- Holds the stator and rear bearing of a robot joint motor (3.1 N m, 1.2 kW) and carries brake and electronics behind it.
- Datum: the open front face, z = 0, positive to the rear.
- Front plate: 93.94 mm pilot, 2 mm deep. Twelve M5 screws on 122 mm, the first at 15°, pass through to the housing.
- Housing: seat face at z = 5, 106 mm bore behind it, 133 mm bore in front.
- Stator: stack 93.9 mm across, z = 8 to 35; windings 91 mm across to z = 40.
- Bearing 35 × 47 × 7 from z = 42, pushed forward by a spring that needs 1.5 mm.
- Brake on the rear face, z = 52: three M4 on 64 mm, first at 30°.
- Three M4 board posts at radius 48 mm (0°, 120°, 240°), studs 6 mm long.
- Heat block: M3 at x = −47, y = ±14.5, 6 mm reach.
- Three motor leads leave at 180°, radius 39.5 mm.
- 400 a year.

Stator, bearing and brake must share one axis, and heat from windings and transistors must reach the housing. A cup turned from 6061-T6 does both, with the stator bore and bearing seat cut in one holding.

The 94 mm bore leaves 0.05 mm round the stator for adhesive. At z = 35 it steps to 92 mm, which stops the stack at the right depth and still clears the windings. The outside is 105.94 mm, so the wall is 6 mm and fits the housing with 0.06 mm of play.

A flange 132 mm across and 5 mm thick is clamped between front plate and housing by the long screws, so it needs no threads.

The end wall is 10 mm thick, enough for the brake's threads. The posts and the heat block get blind ones. The bearing seat is 8.5 mm deep: 7 for the bearing and 1.5 for its spring. A 12.5 mm hole lets the leads out.

CAD program (CadQuery, mm):

```python
"""Medium motor casing. It is drawn in the joint's frame: the open front face, the brief's z = 0, lies at z = -28 here."""

import cadquery as cq

LEAD = 0.5
SLIP = 0.06
RING_SCREWS = 12  # in each screw circle of a joint; class 12.9, set with threadlocker like all screws on what moves
BEARING_W = 7
SPRING_ROOM = 1.5
PITCH = {3: 0.5, 4: 0.7}
CLEARANCE = {5: 5.5}

gear_d, gear_pcd, plate = 132, 122, 5
casing_d, stator_d, stator_h = 106, 94, 37
lead_r, lead_hole = 39.5, 12.5
seat, brake_pcd, post_r = 47, 64, 48

z_casing = -28
z_seat = z_casing + plate
z_stator = z_casing + 3
z_wall = z_stator + stator_h + 2
z_brake = z_wall + 10
stack_end, floor = z_wall - 7, z_wall + BEARING_W + SPRING_ROOM

BRIDGE_HOLES = [(-47, side * 14.5) for side in (-1, 1)]


def tapped(points, m, thread):
    """Tapped blind holes, drilled three pitches deeper than their thread; a thread stands at its major diameter."""
    core, depth = m - PITCH[m], thread + 3 * PITCH[m]
    room = (
        cq.Workplane("XZ")
        .polyline([
            (0, 0), (m / 2, 0), (m / 2, -thread), (core / 2, -thread),
            (core / 2, -depth), (0, -depth - 0.3 * core),
        ])
        .close()
        .revolve(360, (0, 0, 0), (0, 1, 0))
        .val()
    )
    return points.eachpoint(lambda loc: room.moved(loc), True)


gear_r, casing_r, stator_r, seat_r = gear_d / 2, (casing_d - SLIP) / 2, stator_d / 2, seat / 2

casing = (
    cq.Workplane("XZ")
    .polyline([
        (stator_r, z_casing + LEAD), (stator_r + LEAD, z_casing),
        (gear_r - LEAD, z_casing), (gear_r, z_casing + LEAD),
        (gear_r, z_seat - LEAD), (gear_r - LEAD, z_seat),
        (casing_r, z_seat),
        (casing_r, z_brake - 1), (casing_r - 1, z_brake),
        (seat_r - 2.5, z_brake), (seat_r - 2.5, floor), (seat_r, floor),
        (seat_r, z_wall + LEAD), (seat_r + LEAD, z_wall),
        (stator_r - 1, z_wall), (stator_r - 1, stack_end), (stator_r, stack_end),
    ])
    .close()
    .revolve(360, (0, 0, 0), (0, 1, 0))
)

# Flange screws, brake screws and the hole for the motor leads
casing = (
    casing.faces(">Z").workplane(offset=z_seat - z_brake, origin=(0, 0, 0))
    .polarArray(gear_pcd / 2, 180 / RING_SCREWS, 360, RING_SCREWS)
    .hole(CLEARANCE[5])
)
casing = (
    casing.faces(">Z").workplane(origin=(0, 0, 0))
    .polarArray(brake_pcd / 2, 30, 360, 3)
    .hole(4)
)
casing = (
    casing.faces(">Z").workplane(origin=(0, 0, 0))
    .pushPoints([(-lead_r, 0)])
    .hole(lead_hole)
)

# Blind threads for the posts and the bridge
rear = cq.Workplane("XY", origin=(0, 0, z_brake))
result = (
    casing
    .cut(tapped(rear.polarArray(post_r, 0, 360, 3), 4, 7))
    .cut(tapped(rear.pushPoints(BRIDGE_HOLES), 3, 7))
)
```
